Inside a robot joint, this part holds a motor's stator round its rotor, with an air gap of only 0.6 mm, and joins the motor to the gear in front. From the gear's rear face backward: the gear has a centring boss of 54.98 mm, 1 mm high, and four M2.5 threads on a 65 mm circle at 45°; the shaft's ball bearing, 20 x 27 x 4, lies from 2.2 to 6.2 mm; the stator, 60 mm across, from 10.7 to 22.7, with windings of 56.4 mm that stand out 3.5 mm at each end; and a rear cover with a 60.02 mm boss, 1 mm high, closes it at 28.3 mm. Three M2.5 studs come 5 mm in through that cover, on the same circle at 60°, 180° and 300°; the peak torque is 1.2 N m, the joint's bore is 70.3 mm, and 6,000 are made a year.

A 0.6 mm air gap depends on how true the stator's bore runs to the bearing's seat. Both open to the rear, so the lathe cuts them in one clamping. 6061-T6 turns fast, is light, and leads the motor's heat outward.

The stator's bore is 60.05 mm and ends at a shoulder, which sets its place along the shaft. The stator is bonded in. At 1.2 N m the bond is sheared by 1,200 / (π x 60² / 2 x 12) = 0.02 MPa, so it needs no key. The same bore centres the rear cover.

In front, a 5 mm wall carries the bearing's seat, closed by a lip of 1 mm, and stays 1 mm clear of the windings. A 55 mm recess, 1.2 mm deep, fits over the gear's boss.

The outside is 69.6 mm, to pass the joint's bore. That leaves a 4.8 mm wall, which just holds the four 2.9 mm holes for long screws into the gear, with 0.85 mm outside them.

The model, in FreeCAD:

```python
"""Large motor housing. Z = 0 is the joint's output face and the rear lies toward -Z, so the gear's rear face is at z = -41.8."""

import math
import FreeCAD as App
import Part
from FreeCAD import Vector

PILOT = 1
REAR_M = 2.5
REAR_START = 60
SLIP = 0.03
MOTOR_SCREWS = 4

# The drive's sizes, with the heights of its faces from the output back
ring = 13
cup = 28.8
pilot = 55
case = 69.6
rear_pcd = 65
stator = 60
stack = 12
turns = 3.5
rim = 1.8
ball = (20, 27, 4)

spline_back = -ring - cup
wall_back = spline_back - 2.2 - ball[2]
stack_front = wall_back - 1 - turns
stack_back = stack_front - stack
case_back = stack_back - turns - 1.1 - PILOT

PITCH = {2: 0.4, 2.5: 0.45, 3: 0.5, 4: 0.7, 5: 0.8, 6: 1, 8: 1, 12: 1.5}
CLEAR = {2: 2.4, 2.5: 2.9, 3: 3.4, 4: 4.5, 5: 5.5, 6: 6.6}
THREAD_DEPTH = 6.5


def polar(d, angle):
    return d / 2 * math.cos(math.radians(angle)), d / 2 * math.sin(math.radians(angle))


def circle_of(d, count, start=0):
    """The places on a bolt circle."""
    return [polar(d, start + 360 * k / count) for k in range(count)]


def motor_circle():
    """The long screws that draw the motor on to the gear."""
    return circle_of(rear_pcd, MOTOR_SCREWS, 180 / MOTOR_SCREWS)


def chamfered(profile):
    """Corners of a turned profile in the XZ plane, given as (diameter, z) or (diameter, z, chamfer)."""
    corners, points = [Vector(p[0] / 2, 0, p[1]) for p in profile], []
    for k, (corner, given) in enumerate(zip(corners, profile)):
        sides = (corners[k - 1], corners[(k + 1) % len(corners)])
        points += [corner + (side - corner).normalize() * given[2] for side in sides] if len(given) > 2 else [corner]
    return points


def turned(profile):
    points = chamfered(profile)
    section = Part.Face(Part.makePolygon(points + [points[0]]))
    return section.revolve(Vector(0, 0, 0), Vector(0, 0, 1), 360)


def tapped(m, depth=THREAD_DEPTH):
    """A tapped hole below z = 0, with its tap drill's run-out and point."""
    core, drilled = m - PITCH[m], depth + 2 * PITCH[m]
    return turned([(0, 0), (m, 0), (m, -depth), (core, -depth), (core, -drilled), (0, -drilled - 0.18 * core)])


def motor_housing_profile():
    seat, lip, turns_bore = ball[1] + SLIP, ball[1] - 2, stator - 2 * rim + 1.2
    recess = spline_back - PILOT - 0.2
    return [(lip, wall_back + ball[2]), (seat, wall_back + ball[2]), (seat, wall_back, 0.3), (turns_bore, wall_back), (turns_bore, stack_front), (stator + 0.05, stack_front),
            (stator + 0.05, case_back, 0.3), (case, case_back, 0.3), (case, spline_back, 0.3), (pilot, spline_back, 0.3), (pilot, recess), (lip, recess)]


housing = turned(motor_housing_profile())

for x, y in motor_circle():
    hole = Part.makeCylinder(CLEAR[REAR_M] / 2, spline_back - case_back + 2, Vector(x, y, case_back - 1))
    housing = housing.cut(hole)

rear_hole = tapped(REAR_M).rotated(Vector(0, 0, 0), Vector(1, 0, 0), 180)
for x, y in circle_of(rear_pcd, 3, REAR_START):
    housing = housing.cut(rear_hole.translated(Vector(x, y, case_back)))

result = housing
Part.show(result)
```
